A short link is needed between a shin shell and the buckle of its calf strap. The full pull of the strap, 226 N, goes through it each time the knee is driven into bending.

Datum: the middle of the shell's bar, beside a slot of 29 × 4 mm. The bar is 9 mm wide and 4.5 mm thick, and lies slightly aslant to the pull because the shell tapers. The buckle's bar is round, 4 mm thick, and made for 25 mm webbing. It lies 24 mm along the pull and 11 mm further out from the leg. The link must be flexible, lie flat against the calf and stand sweat. 400 a year, fitted by our sewing room.

With only about 26 mm between the bars, the sewn laps are the problem. I use 25 mm webbing, 1.5 mm thick, as one closed loop round both bars. Two separate eyes, each with its end turned back over 45% of the straight, about 12 mm, would avoid a third layer. But they give no flat lap to sew at the shell: the end leaves the wide eye at 59° to the straight, and comes near it only at its tip. The bars leave 20 mm clear; there the loop's ends overlap by 12 mm, with the seam through all three layers. These are 4.5 mm thick, less than the 7.5 mm of the shell's bar with the webbing round it. The lap stops 2.5 mm short of the buckle's bar, which leaves 5.5 mm at the shell, where the wider eye has to close.

The eye at the buckle is close round its 4 mm bar. The one at the shell has about 2 mm of slack, so the webbing can settle on a bar that lies aslant and does not pull on one edge only.

In the closed loop two layers share the load: 226 / (2 × 25 × 1.5) = 3 MPa, little for webbing. The short seam is the weak point and needs a pull test.

The webbing is cut hot, which seals its ends, then threaded through slot and buckle and sewn.

CAD program (CadQuery, mm):

```python
"""Calf anchor strap.

The origin is not on the shell's bar but at the outer side of the leg: X runs along the shin, across the webbing, Y forward and Z outward.
The middle of the shell's bar lies at y 41.8, z -99.3, and that of the buckle's bar at y 20.8, z -115.5.
"""

import math
import cadquery as cq

WEB_W, WEB_T = 25, 1.5
STRAP_BUCKLE, BUCKLE_BAR_D, BUCKLE_BAR_INSET = (46, 33, 8), 4, 3
BUCKLE_FROM_SHELL = 44
SHIN_Z = -60
SHELL_MIDDLE = 81
SHELL_T = 4.5
SHELL_GAP = 0.8
SHELL_ROWS = [(-40, 15, 48, -1), (-63, 15, 48, -1), (-68, 14.6, 48.1, 2), (-74, 14.2, 48.2, 2), (-79, 13.8, 48.3, 0), (-120, 10, 47, 0), (-200, 2, 37, 0), (-254, -3, 30, 0), (-276, -5, 27, 0)]
SHELL_EDGE = [(-62, 36), (-100, 30), (-160, 18), (-215, 11), (-254, 10)]  # (x, height) of both side edges
CALF_STRAP_X = -100
CALF_SLOT_BAR = 9
LOOP_LAP, LAP_ROOM = 12, 2.5  # how far the loop's ends overlap, and the room from there to the buckle's bar


def polar(radius, degrees):
    return cq.Vector(radius * math.cos(math.radians(degrees)), radius * math.sin(math.radians(degrees)))


def round_limb(centre, radius, degrees):
    """The point (y, z) at that angle round a limb."""
    return (centre[0] + radius * math.sin(math.radians(degrees)), centre[1] + radius * math.cos(math.radians(degrees)))


class Run:
    """A straight, and the arc that follows it."""

    def __init__(self, start, end, heading, radius, turn):
        self.start, self.end, self.heading, self.radius, self.turn = start, end, heading, radius, turn


def wrap(*stations):
    """The middle line of a strip from a point, round circles (u, v, radius; positive turns left), to a point."""
    circles = [(cq.Vector(s[0], s[1]), s[2] if len(s) > 2 else 0) for s in stations]
    lines = []
    for (a, ra), (b, rb) in zip(circles, circles[1:]):
        heading = math.degrees(math.atan2((b - a).y, (b - a).x) - math.asin((rb - ra) / (b - a).Length))
        lines.append((a - polar(ra, heading + 90), b - polar(rb, heading + 90), heading, rb))
    turns = [math.copysign((math.copysign(1, a[3]) * (b[2] - a[2])) % 360, a[3]) for a, b in zip(lines, lines[1:])]
    return [Run(*line, turn) for line, turn in zip(lines, [*turns, 0])]


def strip_section(runs, thickness):
    """The edge view of a strip, on the plane across X."""

    def start(run, side):
        return run.start + polar(side, run.heading + 90)

    def bend(run, side, share):
        """The point at that share of the arc after a straight."""
        centre = run.end + polar(run.radius, run.heading + 90)
        return centre - polar(run.radius - side, run.heading + 90 + run.turn * share)

    side = thickness / 2
    first = start(runs[0], side)
    section = cq.Workplane("YZ").moveTo(first.x, first.y)
    for run in runs:
        end = bend(run, side, 0)
        section = section.lineTo(end.x, end.y)
        if run.turn:
            section = section.threePointArc(bend(run, side, 0.5), bend(run, side, 1))
    # back along the other side
    for run in reversed(runs):
        end, begin = bend(run, -side, 0), start(run, -side)
        if run.turn:
            section = section.threePointArc(bend(run, -side, 0.5), end)
        else:
            section = section.lineTo(end.x, end.y)
        section = section.lineTo(begin.x, begin.y)
    return section.close()


def eye_radius(thickness, bar):
    """Of the middle line of a strap that is pulled tight round a slot's bar."""
    return math.hypot(bar, thickness) / 2 + WEB_T / 2 - 0.6


def shell_row(x):
    """The height of the shin's centre, and its radius, at x."""
    a, b = next((a, b) for a, b in zip(SHELL_ROWS, SHELL_ROWS[1:]) if b[0] <= x)
    return [u + (v - u) * (x - a[0]) / (b[0] - a[0]) for u, v in zip(a[1:3], b[1:3])]


def shell_edge(x, back):
    """The point (y, z) in the middle of the shell's wall at x, so far back from its inner edge."""
    (x0, z0), (x1, z1) = next((a, b) for a, b in zip(SHELL_EDGE, SHELL_EDGE[1:]) if b[0] <= x)
    centre, radius = shell_row(x)
    middle, edge = radius + SHELL_GAP + SHELL_T / 2 + 0.3, z0 + (z1 - z0) * (x - x0) / (x1 - x0) + 1
    y, z = round_limb((0, centre), middle, math.degrees(math.acos((edge - centre) / middle) - back / middle))
    frame = cq.Location((0, 0, SHIN_Z), (1, 0, 0), -SHELL_MIDDLE)
    return (frame * cq.Location((x, y, z))).toTuple()[0][1:]


BUCKLE_EYE_R = (BUCKLE_BAR_D + WEB_T) / 2


def buckle_bar_on(run):
    """The middle of the buckle's near bar, with the buckle lying on a straight of the strap."""
    along = BUCKLE_FROM_SHELL - (STRAP_BUCKLE[0] / 2 - BUCKLE_BAR_INSET)
    return run.start + polar(along, run.heading) + polar(STRAP_BUCKLE[2] / 2, run.heading + 90)


def anchor(eye, buckle_bar):
    """The short strap from a shell's bar to a buckle: a closed loop, whose ends overlap between the bars. One seam there takes all three layers."""
    shell_bar = cq.Vector(*eye[:2])
    line = buckle_bar - shell_bar
    heading = math.degrees(math.atan2(line.y, line.x))
    lap_end = line.Length - BUCKLE_BAR_D / 2 - LAP_ROOM
    lap_start, layer, bend = lap_end - LOOP_LAP, WEB_T + 0.05, WEB_T

    def spot(along, off, *radius):
        """A station so far from the shell's bar toward the buckle's, and so far to the left of that line."""
        point = shell_bar + polar(along, heading) + polar(off, heading + 90)
        return (point.x, point.y, *radius)

    return wrap(spot(lap_end, -layer), spot(lap_start, -layer - bend, bend), eye, spot(lap_start, layer + bend, bend), spot(lap_end, layer + bend, bend),
                (buckle_bar.x, buckle_bar.y, -BUCKLE_EYE_R), spot(lap_end, -bend, bend), spot(lap_start, 0))


CALF_EYE_R = eye_radius(SHELL_T, CALF_SLOT_BAR) + 2  # the shell tapers, so its bars lie aslant in the eyes
BEHIND_CALF = (-4, -76, -40)
CALF_EYE = (*shell_edge(CALF_STRAP_X, CALF_SLOT_BAR / 2), -CALF_EYE_R)
runs = anchor(CALF_EYE, buckle_bar_on(wrap(CALF_EYE, BEHIND_CALF)[0]))

result = strip_section(runs, WEB_T).extrude(WEB_W / 2, both=True)
```
